- The uppermost of five plates that split and cool the arc in a switch's chute. It also carries a small arc runner.
- It lies along a ray from the rotor's axis; distances below are along that ray, or sideways from its middle.
- Two insulating cheeks, 1 mm thick and 24 mm apart, hold it. Each has slots 2.2 × 1.2 mm at 27.5 and 42 mm.
- A pair of live blades sweeps past, out to 27.3 mm and 10 mm wide in all. It must not touch.
- The runner is held by two rivets of 2 mm, 6 mm either side of the middle and 45.5 mm out.
- The arc should be pulled outward, away from the blades.
- No screws or glue; 90,000 a year.

Steel attracts an arc magnetically, so the plate is 1 mm DC01, stamped and blackened.

It spans the 24 mm between the cheeks and runs from 25 to 49 mm out. A tapering notch lets the blades through. It is 14 mm wide at the mouth and still more than 12 mm wide at 27.3 mm, which leaves over 1 mm beside the 10 mm pair. From there it narrows to a rounded root 37.1 mm out. The arc is drawn into this narrowing, where steel is close on both sides.

Two tabs on each edge, 1.6 mm wide, pass through the cheeks. Their ends are staked into heads 0.4 mm high, wider along the plate than the slots, which lock the chute together.

Beyond the notch 11.9 mm of solid plate remains for the runner. The 2.1 mm rivet holes keep 2.4 mm of metal to the outer edge, enough to pierce cleanly.

CAD program (build123d, mm):

```python
"""End plate."""

from build123d import *

CHUTE_W = 24
CHUTE_T = 1
PLATE_T, PLATE_IN, PLATE_OUT, END_PLATE_OUT = 1, 25, 44.5, 49
TAB_W, TABS, TAB_HEAD, TAB_SLOT_L, TAB_SLOT_W = 1.6, (27.5, 42), 0.4, 2.2, 1.2
NOTCH_ROOT, NOTCH_THROAT, NOTCH_MOUTH = (1.5, 38), (5.8, 29), (7, PLATE_IN)  # off centre; every other plate is turned over
RIVET_D, RIVETS = 2, ((-6, 45.5), (6, 45.5))


def span(x0, y0, x1, y1):
    """The corners of a rectangle."""
    return (x0, y0), (x1, y0), (x1, y1), (x0, y1)


def profile(corners):
    """A face through corners (x, y) or (x, y, radius), counter-clockwise."""
    with BuildSketch() as face:
        Polygon(*[c[:2] for c in corners], align=None)
        for x, y, radius in (c for c in corners if len(c) == 3):
            fillet(face.vertices().sort_by_distance((x, y, 0))[0], radius)
    return face.sketch


def both_sides(corners):
    """The right half of an outline, completed by its mirror image."""
    return [*corners, *[(-c[0], *c[1:]) for c in reversed(corners)]]


def splitter_outline(out, proud=0):
    """proud: how far the tabs stand out of the cheeks before they are staked."""
    edge = CHUTE_W / 2
    tabs = [corner for r in TABS for corner in span(edge, r - TAB_W / 2, edge + CHUTE_T + proud, r + TAB_W / 2)]
    return [(*NOTCH_ROOT, 1), *both_sides([(*NOTCH_THROAT, 2), (*NOTCH_MOUTH, 0.5), (edge, PLATE_IN, 0.5), *tabs, (edge, out, 0.5)])]


def make_splitter_plate(out=PLATE_OUT):
    with BuildPart() as plate:
        extrude(profile(splitter_outline(out)), amount=PLATE_T / 2, both=True)
        for side in (-1, 1):
            with BuildSketch(Plane.YZ.offset(side * (CHUTE_W / 2 + CHUTE_T))):  # heads, staked along the plate
                with Locations(*[(r, 0) for r in TABS]):
                    SlotOverall(TAB_SLOT_L + 0.7, TAB_SLOT_W)
            extrude(amount=side * TAB_HEAD)
    return plate.part


with BuildPart() as plate:
    add(make_splitter_plate(END_PLATE_OUT))
    with Locations(*RIVETS):
        Hole(RIVET_D / 2 + 0.05)

result = plate.part
```
